A hollow shaft swings the arm of a vacuum robot with 6 N m, and heights count from its arm-side face. Two 50 x 66 x 8 mm angular bearings and two 6 mm spacers stack on it from 6.5 to 34.5 mm under an M50 x 1.5 nut 14 mm wide; below the face, a 3 mm disc and a link centre on 35 mm, with six M4 screws and a 4 mm dowel on 42 mm; at 62.5 mm a rotor centres on 46 mm, with six M4 screws and a 3 mm dowel on 38 mm, dowels midway between screws, and all of them vented. Inside, a 28 mm shaft runs in two 25 x 32 x 4 mm bearings, from -4.5 to +3.5 mm, which must float endwise and press with 266 N, while 1.2 kg of payload acts 561 mm out; 300 a year, for 1e-7 mbar.

Both sets of bearings meet in this part, so their seats must share one axis. I turn it from hollow bar of 304, which stays bare in the vacuum, and grind the 50 mm seat and the 32 mm bore in one holding.

The main bearings stand on a 54.5 mm collar, which touches their inner ring only. Beyond the thread the shaft drops to 46 mm, so bearings, spacers and nut slide on from that end. The payload alone tilts the shaft with 1.2 x 9.81 x 0.561 = 6.6 N m, which the pair takes.

The lower bearings sit partly inside the pilot that centres disc and link. It is 7 mm long, so it goes 4 mm into the link, and its wall is 1.5 mm thick. The 32 mm bore ends 0.5 mm beyond the bearings, which leaves them free endwise. Above it a 30 mm bore clears the inner shaft by 1 mm.

The part in OpenSCAD (millimetres):

```openscad
// Outer shaft. z = 0 at the face that carries the arm.

$fn = 96;
eps = 0.01;

FIT = 0.04;
PRESS_SEAT = [[3, 2.98], [4, 3.97]];  // reamers for pressed pins: under size by twice the hole's tolerance or more
RUNNING_GAP = 0.5;
EDGE = 0.5;
FINE_EDGE = 0.3;
LEAD_IN = 1;  // chamfer at the end of the nut's thread
SCREW_D = 4;
PITCH = 0.7;
DOWEL_D = 3;
DOWEL_SINK = 5;
REAM_STOCK = 0.2;  // a reamed hole is drilled this much smaller
REAM_RUN = 0.6;  // and this much deeper

// [width, depth], as deep as those of DIN 76 and DIN 509, but narrower and square
THREAD_RELIEF = [3, 1.15];
GRINDING_RELIEF = [1.5, 0.2];

FLANGE_T = 17;
BOSS_H = 7;
CAN_BOSS_H = 9;
FOOT_Z = FLANGE_T + BOSS_H;
REACH_Z = FOOT_Z + CAN_BOSS_H;
STACK_H = 22;
STACK_Z = 6;
YOKE_WEB_T = 5;
YOKE_LIP = 1;
MAIN_BEARING_BORE = 50;  // a pair, back to back
MAIN_BEARING_WIDTH = 8;
MAIN_BEARING_Z = 1;
MAIN_INNER_LAND = 54.5;
MAIN_SPACER_H = 6;
NOSE_BEARING_OUTSIDE = 32;
NOSE_BEARING_WIDTH = 4;
NOSE_Z = -10;
MAIN_NUT_WIDTH = 14;
NUT_PITCH = 1.5;
NUT_TRAVEL = 1;  // thread left under a tight nut
OUTER_BORE = 30;
OUTER_PILOT_D = 35;
OUTER_PILOT_H = 7;
OUTER_TOP_D = 46;
ROTOR_CIRCLE = 38;
MAIN_TOP_Z = MAIN_BEARING_Z + 2 * MAIN_BEARING_WIDTH + MAIN_SPACER_H;
MAIN_NUT_Z = MAIN_TOP_Z + MAIN_SPACER_H;
REACH_STACK_Z = REACH_Z + STACK_Z;
REACH_WEB_Z = REACH_STACK_Z + STACK_H + YOKE_LIP;
OUTER_TOP_Z = REACH_WEB_Z - YOKE_WEB_T;
NOSE_TOP_Z = NOSE_Z + 2 * NOSE_BEARING_WIDTH;
MAIN_THREAD_Z = [MAIN_NUT_Z - NUT_TRAVEL, MAIN_NUT_Z + MAIN_NUT_WIDTH + NUT_PITCH];
SHOULDER_RING_T = 5;
FIRST_CIRCLE = 42;
DISC_Z = -SHOULDER_RING_T - RUNNING_GAP;
LINK_DOWEL_D = 4;

function polar(r, angle) = [r * cos(angle), r * sin(angle)];

function bolt_circle(d, count, first = 0) =
    [for (k = [0 : count - 1]) polar(d / 2, first + 360 * k / count)];

ROTOR_SCREWS = bolt_circle(ROTOR_CIRCLE, count = 6);
ROTOR_THREAD_DEPTH = 8.5;
FIRST_SCREWS = bolt_circle(FIRST_CIRCLE, count = 6);
FIRST_THREAD_DEPTH = 9.5;
ROTOR_DOWEL = polar(ROTOR_CIRCLE / 2, 30);
FIRST_DOWEL = polar(FIRST_CIRCLE / 2, 30);

// A face that looks up.
module level(z) {
    translate([0, 0, z]) children();
}

// A face that looks down.
module underside(z) {
    translate([0, 0, z]) mirror([0, 0, 1]) children();
}

function spot(corner) = [corner[0] / 2, corner[1]];
function toward(a, b, distance) = a + (b - a) / norm(b - a) * distance;

// The half section of a turned piece from its corners [diameter, z] or [diameter, z, chamfer].
module half_section(corners) {
    n = len(corners);
    polygon([
        for (k = [0 : n - 1])
            let (corner = corners[k], here = spot(corner))
                if (len(corner) == 3)
                    each [for (j = [k + n - 1, k + 1]) toward(here, spot(corners[j % n]), corner[2])]
                else
                    here
    ]);
}

// Corners, going up from z, of a groove in which a grinding wheel or a threading tool runs out.
function relief(d, z, groove) =
    let (root = d - 2 * groove[1])
    [[root, z], [root, z + groove[0]], [d, z + groove[0]]];

// Corners, going up, of a lock nut's thread with its relief.
function nut_thread(d, start, end) =
    let (groove = start - THREAD_RELIEF[0])
    concat([[d, groove]], relief(d, groove, THREAD_RELIEF), [[d, end, LEAD_IN]]);

module drilled(points, d, depth) {
    for (point = points)
        translate([point[0], point[1], -depth])
            cylinder(d = d, h = depth + eps);
}

// Blind threads, with the tap drill three pitches deeper.
module tapped(places, thread_depth) {
    drilled(places, SCREW_D, thread_depth);
    drilled(places, SCREW_D - PITCH, thread_depth + 3 * PITCH);
}

module reamed(points, d, depth) {
    drilled(points, d, depth);
    drilled(points, round(d) - REAM_STOCK, depth + REAM_RUN);
}

module dowel_seat(points, d = DOWEL_D, depth = DOWEL_SINK) {
    reamed(points, lookup(d, PRESS_SEAT), depth);
}

seat = MAIN_BEARING_BORE;
shoulder = MAIN_BEARING_Z - DISC_Z;
top = OUTER_TOP_Z - DISC_Z;
start = MAIN_THREAD_Z[0] - DISC_Z;
end = MAIN_THREAD_Z[1] - DISC_Z;
nose = NOSE_TOP_Z + RUNNING_GAP - DISC_Z;

difference() {
    rotate_extrude()
        half_section(concat(
            [
                [OUTER_BORE, nose],
                [NOSE_BEARING_OUTSIDE, nose],
                [NOSE_BEARING_OUTSIDE, -OUTER_PILOT_H, FINE_EDGE],
                [OUTER_PILOT_D - FIT, -OUTER_PILOT_H, EDGE],
                [OUTER_PILOT_D - FIT, 0],
                [MAIN_INNER_LAND, 0, FINE_EDGE],
                [MAIN_INNER_LAND, shoulder]
            ],
            relief(seat, shoulder, GRINDING_RELIEF),
            nut_thread(seat, start, end),
            [
                [OUTER_TOP_D - FIT, end],
                [OUTER_TOP_D - FIT, top, FINE_EDGE],
                [OUTER_BORE, top, FINE_EDGE]
            ]
        ));

    underside(0) {
        tapped(FIRST_SCREWS, FIRST_THREAD_DEPTH);
        dowel_seat([FIRST_DOWEL], LINK_DOWEL_D);
    }
    level(top) {
        tapped(ROTOR_SCREWS, ROTOR_THREAD_DEPTH);
        dowel_seat([ROTOR_DOWEL]);
    }
}
```
